Camera dealers want their own name on the front of a light meter, without a different metal cover for each dealer. This small part carries the name.

- It sits on a 0.6 mm metal wall with two 1.7 mm holes, 6.5 mm apart on a level line. Take the first hole as datum.
- The wall is flat from 3 mm before the first hole, past the second. Before that it curves away at 17 mm radius.
- The chassis lies 0.1 mm behind the wall.
- A round lens hood, 9 mm across, is centred 14.5 mm past the first hole and 5 mm lower.
- The wall's top edge starts to round 3.7 mm above the holes.
- The name needs a field of at least 12 × 4 mm. It is rubbed by hands and pockets.
- Yearly need: 10,000.

A separate moulding lets the name change while the metal cover stays the same. I use black ABS, which moulds cleanly, takes print and cements well.

The face is 15 × 5 mm. Chamfers of 0.3 mm along the two long edges leave a field 15 × 4.4 mm and blunt those edges. The face bows out by 0.6 mm over its length.

Two 1.5 mm pegs locate the plate in the 1.7 mm holes. They are 0.6 mm long, so they end flush with the wall's inside and cannot touch the chassis. Cement does the holding.

The back bears on a pad 10.5 mm long, which starts 1.5 mm before the first peg. All of it lies on the flat part of the wall, so the cement film is even. The rest of the back stands 0.25 mm higher and passes over the start of the curve.

The model, in FreeCAD:

```python
"""Front plate.

The origin lies on the wall's outer face, 1.5 mm past the first hole.
x runs toward the second hole, y up and z out of the wall.
"""

import math

import FreeCAD as App
import Part
from FreeCAD import Vector

SHELL_T = 0.6
DRAFT = 0.6
PLATE_SIZE = (15, 5)
PLATE_PEGS = (-1.5, 5)


def rib(x0, x1, y0, y1, z0, z1):
    """A block that narrows with its draft from z0 down to z1."""
    inset = (z0 - z1) * math.tan(math.radians(DRAFT))
    # The wedge narrows along its y, which is then turned to -z
    wedge = Part.makeWedge(
        x0, -z0, y0, y0 + inset, x0 + inset,
        x1, -z1, y1, y1 - inset, x1 - inset,
    )
    return wedge.rotated(Vector(0, 0, 0), Vector(1, 0, 0), -90)


(length, high), pad = PLATE_SIZE, 0.25
left = Vector(-length / 2, -high / 2, pad + 1)
top = Vector(0, -high / 2, pad + 1.6)
right = Vector(length / 2, -high / 2, pad + 1)
bottom_right = Vector(length / 2, -high / 2, pad)
bottom_left = Vector(-length / 2, -high / 2, pad)
profile = Part.Wire([
    Part.Arc(left, top, right).toShape(),
    Part.makeLine(right, bottom_right),
    Part.makeLine(bottom_right, bottom_left),
    Part.makeLine(bottom_left, left),
])
plate = Part.Face(profile).extrude(Vector(0, high, 0))
arcs = [e for e in plate.Edges if isinstance(e.Curve, Part.Circle)]
plate = plate.makeChamfer(0.3, arcs)

foot = rib(PLATE_PEGS[0] - 1.5, length / 2, -high / 2, high / 2, pad, 0)
pegs = [
    Part.makeCylinder(1.5 / 2, SHELL_T, Vector(u, 0, -SHELL_T)) for u in PLATE_PEGS
]

result = plate.multiFuse([foot] + pegs).removeSplitter()
Part.show(result)
```
